In a servo motor's encoder this part holds the LED and the circuit board on either side of a turning glass disc, and keeps dust off the disc. Heights count from the aluminium bracket on which it stands, angles as seen from the shaft end: the bracket has a 22 mm bore on the shaft's axis and M2.5 threads at radius 21.6 mm at 0°, 120° and 240°; the disc, 30 mm across, turns from 9.4 to 10.2 mm on a 16 mm hub that is already in place; the 45 mm board lies at 12.4 mm, with 2.4 mm holes at radius 19.3 mm at 30°, 150° and 270°; the LED, a 4.7 mm can with a 5.4 mm rim, has that rim's top at 3.8 mm, at radius 12.5 mm and 200°, with its leads going outward. The room reaches perhaps 85 °C; 60,000 are needed a year.

LED and board must line up across the disc without adjustment, so one moulding in PBT-GF30 places them both; the glass keeps it stiff at 85 °C.

A spigot 2 mm deep centres it in the bracket's bore with 0.04 mm of play a side. Its own opening is 18.7 mm and passes over the 16 mm hub, with 0.4 mm to spare where the LED's tower reaches in. Three ears, 2 mm thick, take the screws.

The dust ring is 32.4 mm inside at its rim, 1.1 mm clear of the disc all round, and ends 0.3 mm below the board, so the board rests on the three posts alone. The posts are 4.8 mm across at the top, with 1.8 mm holes for 2.2 mm tapping screws, and are cored from below to avoid sinks.

A hollow tower takes the LED from underneath. A step stops the rim at 3.8 mm, and the tower ends at 7.4 mm, 2 mm below the disc. A notch under the floor leads the wires out. Walls are 1.6 mm, with about 1° of draft.

CAD program (CadQuery, mm):

```python
"""Encoder holder. z = 0 lies on the bracket, and the posts rise from it.

Angles are as seen from the shaft end, which is from below here, so each y is drawn reversed.
BOSS_TOP (the bracket's face), BOARD_Z, LAMP_Z and TOWER_TOP count from the motor's mounting face, negative away from the shaft end.
"""

import math
import cadquery as cq

LEAD_IN = 0.3
REAR_HOLE = 22
BOSS_TOP = -65.8
TRACK_R = 12.5
BOARD_Z = -78.2
DUST_BORE, HOLDER_WALL = 32.4, 1.6
POST_R, POST_D, POST_TURN, POST_HOLE, POST_SCREW_L = 19.3, 4.8, 30, 1.8, 6.5
EAR_R = 21.6
EAR_D = 6.4
EAR_T = 2
EAR_HOLE = 2.9
LAMP_TURN, LAMP_Z, LAMP_D, LAMP_RIM, TOWER_D, TOWER_TOP = 200, -69.6, 4.7, 5.4, 8, -73.2
LAMP_WAY = (2.6, 2.8)  # notch for the lamp's leads


def slope(angle):
    return math.tan(math.radians(angle))


def polar(radius, angle):
    return radius * math.cos(math.radians(angle)), radius * math.sin(math.radians(angle))


def circle_of(radius, count, start=0):
    return [polar(radius, start + 360 * k / count) for k in range(count)]


def revolved(points):
    """A half section of (radius, z) points, revolved about z."""
    return cq.Workplane("XZ").polyline(points).close().revolve(360, (0, 0), (0, 1))


def cones(points, bottom_r, top_r, height, z=0):
    """Upright cones at the (x, y) points, with their low ends at z."""
    cone = cq.Solid.makeCone(bottom_r, top_r, height, cq.Vector(0, 0, z))
    return cq.Workplane("XY").pushPoints(points).eachpoint(lambda loc: cone.moved(loc))


EARS = [(x, -y) for x, y in circle_of(EAR_R, 3)]
POSTS = [(x, -y) for x, y in circle_of(POST_R, 3, POST_TURN)]
LAMP_AT = polar(TRACK_R, LAMP_TURN)
HOLDER_H, HOLDER_SPIGOT = BOSS_TOP - BOARD_Z, 2


def lamp_hollow():
    """What is cored from the holder's underside for the lamp: its seat and the way for its leads."""
    seat, tower = BOSS_TOP - LAMP_Z, BOSS_TOP - TOWER_TOP
    return (
        revolved([(0, 0), (LAMP_RIM / 2 + 0.15, 0), (LAMP_RIM / 2 + 0.05, seat), (LAMP_D / 2 + 0.1, seat), (LAMP_D / 2 + 0.06, tower), (0, tower)])
        .union(cq.Workplane("XY").box(7, *LAMP_WAY, centered=(False, True, False)))
        .union(cq.Workplane("XY", origin=(0, 0, -HOLDER_SPIGOT)).box(TOWER_D, TOWER_D, HOLDER_SPIGOT, centered=(True, True, False)))
        .rotate((0, 0, 0), (0, 0, 1), -LAMP_TURN)
        .translate((LAMP_AT[0], -LAMP_AT[1], 0))
    )


w, lean, rim, tower = HOLDER_WALL, slope(1), HOLDER_H - 0.3, BOSS_TOP - TOWER_TOP
inner, hole = DUST_BORE / 2, REAR_HOLE / 2 - 0.04

# spigot, floor and dust ring
holder = revolved([
    (hole - w, 0), (hole - w + 0.1, -HOLDER_SPIGOT), (hole - LEAD_IN, -HOLDER_SPIGOT), (hole, LEAD_IN - HOLDER_SPIGOT), (hole, 0),
    (inner + w + rim * lean, 0), (inner + w, rim), (inner, rim), (inner - rim * lean, w + 0.5), (inner - rim * lean - 0.5, w), (hole - w + 0.1, w),
])

ears = (
    cq.Workplane("XY")
    .polarArray(EAR_R - 2, 0, 360, 3)
    .slot2D(4 + EAR_D, EAR_D)
    .extrude(EAR_T)
    .cut(cq.Workplane("XY").circle(inner + w / 2).extrude(EAR_T))
)

result = (
    holder.union(ears)
    .union(cones(POSTS, POST_D / 2 + HOLDER_H * lean, POST_D / 2, HOLDER_H))
    .union(cones([(LAMP_AT[0], -LAMP_AT[1])], TOWER_D / 2 + tower * lean, TOWER_D / 2, tower))
    .cut(lamp_hollow())
    .cut(cones(POSTS, 1.1, 1, HOLDER_H - POST_SCREW_L - 1))
    .cut(cq.Workplane("XY").pushPoints(EARS).circle(EAR_HOLE / 2).extrude(EAR_T))
    .cut(cones(POSTS, POST_HOLE / 2 - 0.06, POST_HOLE / 2, POST_SCREW_L - 0.5, z=HOLDER_H - POST_SCREW_L + 0.5))
)
```
